In a robot arm a toothed belt drives the hub under the wrist. The hub has a rim above its teeth but is open below, so the belt could walk off. This piece guides the lower edge. Datum: the hub's underside and axis.
- Teeth: 91.2 mm outside diameter; the belt's back stands 1.8 mm beyond them
- Four M3 threads in the underside, on a 76 mm circle, 90° apart
- The arm's wall stands at 49 mm radius
- The arm's floor lies 5.5 mm below, with lines on it up to 2.1 mm high
- A fixed foot, 44 mm in diameter, rises from the floor to 1.5 mm below the datum
- The hub swings ±75° against all of these; the belt's edge rubs lightly
- 200 a year

I make it a flat ring, laser-cut from 2 mm 5052 aluminium. The outside is 95 mm, which just covers the belt's back at 91.2 + 3.6 = 94.8 mm and stays 1.5 mm off the arm's wall.

Below there is little height. Two millimetres of ring leave 1.4 mm over the highest line, so screw heads cannot stand out: the four M3 holes are countersunk from below. The 64 mm bore passes round the fixed foot with 10 mm to spare on each side and still leaves 2.6 mm of metal inside the countersinks. Hard anodising goes on last, because the belt's edge would wear bare aluminium.

CAD program (CadQuery, mm):

```python
"""Wrist flange, drawn upside down: z = 0 is the hub's underside and z points down, so the countersinks are on top here."""

import cadquery as cq

CLEARANCE = {2: 2.4, 3: 3.4, 4: 4.5, 5: 5.5, 6: 6.6, 8: 9}
BIG_FLANGE_D = 95
WRIST_FLANGE_BORE, WRIST_FLANGE_T = 64, 2
WRIST_FLANGE_SCREWS_D, WRIST_FLANGE_SCREWS = 76, 4

m = 3

result = (
    cq.Workplane("XY")
    .circle(BIG_FLANGE_D / 2)
    .circle(WRIST_FLANGE_BORE / 2)
    .extrude(WRIST_FLANGE_T)
    .faces(">Z")
    .workplane(origin=(0, 0, WRIST_FLANGE_T))
    .polarArray(WRIST_FLANGE_SCREWS_D / 2, 0, 360, WRIST_FLANGE_SCREWS)
    .cskHole(CLEARANCE[m], 2.24 * m, 90)
)
```
